In a drone's vibration mount, a plate with a 9 mm hole is held down by a soft ring under a flat washer 16 mm across, with a 6 mm sleeve passing through the ring up to the washer. At rest the washer stands 2.5 mm from the plate and the ring should push with about 13 N; under the heaviest camera at 4 g, in its middle position, the gap opens to 2.93 mm, and the ring must still touch both faces. A rate near 27 N/mm keeps the camera's bounce below the rotors' frequencies, temperatures reach 60 °C, and 3,600 rings are needed a year.

To stay in contact at 2.93 mm the ring must be taller than that when free. At 3 mm it is squeezed 0.5 mm at rest, and 0.5 × 27 gives 13.5 N, about the 13 N asked for.

A solid ring of this size would be much stiffer, so it is hollowed from the plate's side. What remains is a 1.2 mm web against the washer and a rim 1.3 mm thick, 15 mm across. Only the rim meets the plate, well outside the 9 mm hole. The 5.9 mm bore is tight on the sleeve and keeps the ring central.

Silicone of 30 Shore A is soft and changes little up to 60 °C. The ring is pressed in a two-part mould parted at its flat back, so the hollow draws straight out. The rate is an estimate, to be measured on the first rings.

The model, in CadQuery:

```python
"""Damper ring."""

import cadquery as cq

SLEEVE_D = 6
SLEEVE_GRIP = 0.1
RING_D, RING_T = 15, 3
RING_WALL = 1.3
RUBBER_WEB = 1.2
RUBBER_R = 0.5

bore, rim, hollow = (SLEEVE_D - SLEEVE_GRIP) / 2, RING_D / 2, RING_T - RUBBER_WEB

ring = (
    cq.Workplane("XY")
    .circle(rim)
    .extrude(RING_T)
    .faces("<Z")
    .workplane()
    .circle(rim - RING_WALL)
    .cutBlind(-hollow)
    .faces(">Z")
    .workplane()
    .hole(2 * bore)
)

# Round the foot of the wall and the corner where it meets the web
ring = (
    ring.edges("%CIRCLE and (not >Z)")
    .filter(lambda e: e.radius() > bore + RUBBER_R)
    .fillet(RUBBER_R)
)

result = ring
```
